In the forearm of a prosthetic arm, this piece carries the battery above the control board and holds both at the front. Measure from the rear face of the servo bracket, the centreline, and the face the battery lies on: the 46 g battery is 52 × 29 × 14.5 mm with long edges rounded by 7 mm, starts 0.5 mm behind the bracket, and has its leads at the rear, 7 to 12 mm to the little finger's side; the shell presses it down through a 3 mm foam pad; the board's upper face lies 4 mm below, with 2.9 × 9.5 mm tapping screws from below at 31.5 and 48 mm, 17.3 mm either side. They pass through the 1.6 mm board, and the front two through 2 mm of the cover under it as well; the cover is screwed to the shell at the rear. The bracket offers a slot 16.3 × 1.9 mm and 3.6 mm deep, centred 0.8 mm below the battery's face; the shell leaves 45 mm of width, the servo beside it may reach 50 °C, and ten are made a year.

The battery weighs about 46 g, so the tray is sized by its neighbours and not by load. A floor of 1.6 mm, 44 mm wide, is enough. At the front it narrows to 26 mm and ends in a tongue 16 mm wide and 3 mm long, which slides into the bracket's slot and needs no screw there.

Four 6 mm bosses do two jobs. Below the floor they space the board 2.4 mm away; above it they stand 4.5 mm high and hold the battery sideways, just under its widest line. Their 2.3 mm pilots run right through, which gives the screws up to 7.9 mm of thread.

A 6 mm wall stops the battery at the rear. It is only 14.5 mm wide and set to one side, so the leads pass beside it.

PETG stands the warm servo better than PLA. The tray prints solid on its four spacers, with supports under the floor.

The model, in FreeCAD:

```python
"""Battery tray. It carries the pack, and is the lid of the board and the cover that hang under it.

x runs toward the hand and y toward the thumb, from the centreline. The bracket's rear face is at x = -40, and the face the battery lies on at z = 37.
"""

import math

import FreeCAD as App
import Part
from FreeCAD import Vector

FIT = 0.15  # a side, between prints that are pushed together
PILOT = 2.3
HOBBY_SERVO_W = 20  # case width
SERVO_AT = (-40, 10, HOBBY_SERVO_W / 2)
BRACKET_NECK = 13
BOARD_Z = 33
BOARD_TAB = (-52.4, 9)  # a tab at the board's front: its end, 2 mm behind where the floor starts to narrow, and its inner edge
BOARD_SCREWS = [(x, y) for x in (-88, -71.5) for y in (-17.3, 17.3)]  # the front two hold the cover as well
TRAY_Z, TRAY_T, TRAY_W, TRAY_RIM = 37, 1.6, 44, 6
BOSS_D, BOSS_TOP, TONGUE = 6, 41.5, (3, 16)  # the tray's tongue lies in a slot of the servo bracket
BATTERY, BATTERY_X = (52, 29, 14.5), -66.5  # two 14500 cells side by side


def outline(points, z, radii=None):
    """A polygon with rounded corners; radii go by the corner's number."""
    radii = radii or {}
    corners = [Vector(x, y, z) for x, y in points]
    arcs, ends = {}, []
    for k, corner in enumerate(corners):
        if k not in radii:
            ends.append((corner, corner))
            continue
        radius = radii[k]
        before = (corners[k - 1] - corner).normalize()
        after = (corners[(k + 1) % len(corners)] - corner).normalize()
        angle = before.getAngle(after) / 2
        reach = radius / math.tan(angle)
        start, end = corner + before * reach, corner + after * reach
        middle = corner + (before + after).normalize() * (radius / math.sin(angle) - radius)
        arcs[k] = Part.Arc(start, middle, end).toShape()
        ends.append((start, end))
    edges = []
    for k in range(len(corners)):
        edges.append(Part.LineSegment(ends[k - 1][1], ends[k][0]).toShape())
        if k in arcs:
            edges.append(arcs[k])
    return Part.Face(Part.Wire(edges))


length, width = BATTERY[:2]
low, back, front = TRAY_Z - TRAY_T, BATTERY_X - length / 2 - TRAY_T - FIT, SERVO_AT[0]
half = [(back, TRAY_W / 2), (BOARD_TAB[0] + 2, TRAY_W / 2), (front, BRACKET_NECK), (front, TONGUE[1] / 2), (front + TONGUE[0], TONGUE[1] / 2)]
floor = outline([*half, *[(x, -y) for x, y in half[::-1]]], low, {0: 2, 1: 4, 4: 1, 5: 1, 8: 4, 9: 2})
tray = floor.extrude(Vector(0, 0, TRAY_T))

# end wall; the bosses hold the pack sideways and the bracket in front
wall = Part.makeBox(TRAY_T, width / 2, TRAY_RIM, Vector(back, 4 - width / 4, TRAY_Z))
bosses = [Part.makeCylinder(BOSS_D / 2, BOSS_TOP - BOARD_Z, Vector(x, y, BOARD_Z)) for x, y in BOARD_SCREWS]
tray = tray.fuse([wall, *bosses]).removeSplitter()

pilots = [Part.makeCylinder(PILOT / 2, BOSS_TOP - BOARD_Z, Vector(x, y, BOARD_Z)) for x, y in BOARD_SCREWS]
tray = tray.cut(pilots)

result = tray.removeSplitter()
Part.show(result)
```
